The brush gearbox of a robot vacuum slows its motor in two stages; this is the gear between them. Datum: the gearbox's inner floor, heights along the pin.
- Turns freely on a fixed 3 mm steel pin between floor and cover, 10.5 apart.
- Driven by an acetal pinion: module 0.6, 14 teeth, profile shift +0.3, 19.2 mm away, at heights 5.4 to 10. Ratio 50:14.
- Drives an acetal gear: module 0.8, 34 teeth, shift −0.3, 20.4 mm away, at heights 2.3 to 5.9. Ratio 2:1.
- Pressure angle 20°.
- Room: radius 16.4 about the pin.
- The driven gear delivers 0.25 N·m when the brush jams, and runs at 1,200 rpm.
- Closed gearbox; 300,000 a year.

The ratios and centre distances settle the teeth: a 50-tooth wheel at module 0.6 and a 17-tooth pinion at module 0.8, moulded as one piece so that no joint carries the torque.

In a jam the pinion passes 0.25 N·m / 13.6 mm = 18 N. Over 3.6 mm of shared face that is 18 / (3.6 × 0.8 × 0.3) = 21 MPa at the tooth root, which PA6 carries. PA6 also runs against acetal with less wear than acetal on acetal.

The wheel is shifted in and the pinion out by 0.3 to suit their partners; the shift thickens the small pinion's roots. The pinion's teeth are 5.6 long, so they overlap the driven gear at both ends. The hub is 10.1 long, which leaves 0.4 mm of end play in all, and the bore is 3.12.

It is fed on the wheel's face, 0.5 below the hub's end, so the gate mark stays off the running face.

The part in CadQuery (millimetres):

```python
"""Roller compound gear. z runs up along the pin; the gearbox's inner floor lies at z = 2."""

import math
import cadquery as cq

THIN = 2
ROLLER_TRAIN = [(0.6, 14, 50), (0.8, 17, 34)]
BRUSH_DEPTH = 12.5


def polar(r, degrees):
    return r * math.cos(math.radians(degrees)), r * math.sin(math.radians(degrees))


PRESSURE_ANGLE, SHIFT, BACKLASH = 20, 0.3, 0.16  # pinions are shifted out and wheels in; backlash in modules, for each gear
GEAR_PLAY = 0.2
ROLLER_GEAR = (8.2, 11.8), (2.6, 8.2), (THIN + GEAR_PLAY, BRUSH_DEPTH - GEAR_PLAY)


def teeth(module, count, shift, z):
    """An involute gear's outline with a tooth on +x; each flank is one arc."""
    pitch, angle = module * count / 2, math.radians(PRESSURE_ANGLE)
    base, root, tip = pitch * math.cos(angle), pitch - (1.25 - shift) * module, pitch + (0.95 + shift) * module

    def involute(r):
        a = math.acos(min(base / r, 1))
        return math.tan(a) - a

    def half(r):
        return math.degrees((math.pi / 2 + 2 * shift * math.tan(angle) - BACKLASH) / count + involute(pitch) - involute(r))

    middle = (base + tip) / 2
    step = 360 / count
    outline = cq.Workplane("XY", origin=(0, 0, z)).moveTo(*polar(base, -half(base)))
    for k in range(count):
        at = k * step
        outline = (
            outline
            .threePointArc(polar(middle, at - half(middle)), polar(tip, at - half(tip)))
            .lineTo(*polar(tip, at + half(tip)))
            .threePointArc(polar(middle, at + half(middle)), polar(base, at + half(base)))
            .lineTo(*polar(root, at + half(base)))
            .lineTo(*polar(root, at + step - half(base)))
            .lineTo(*polar(base, at + step - half(base)))
        )
    return outline.close()


def pinion_teeth(stage, z0, z1):
    return teeth(stage[0], stage[1], SHIFT, z0).extrude(z1 - z0)


def wheel_teeth(stage, z0, z1):
    return teeth(stage[0], stage[2], -SHIFT, z0).extrude(z1 - z0)


def make_compound_gear(driven, driving, pin, wheel, pinion, hub):
    """The wheel of one stage and the pinion of the next; wheel, pinion and hub are spans along the pin."""
    z0, z1 = hub
    hub_plane = cq.Workplane("XY", origin=(0, 0, z0))
    return (
        wheel_teeth(driven, *wheel)
        .union(pinion_teeth(driving, *pinion))
        .union(hub_plane.circle((pin + 2.4) / 2).extrude(z1 - z0))
        .cut(hub_plane.circle((pin + 0.12) / 2).extrude(z1 - z0))
    )


result = make_compound_gear(*ROLLER_TRAIN, 3, *ROLLER_GEAR)
```
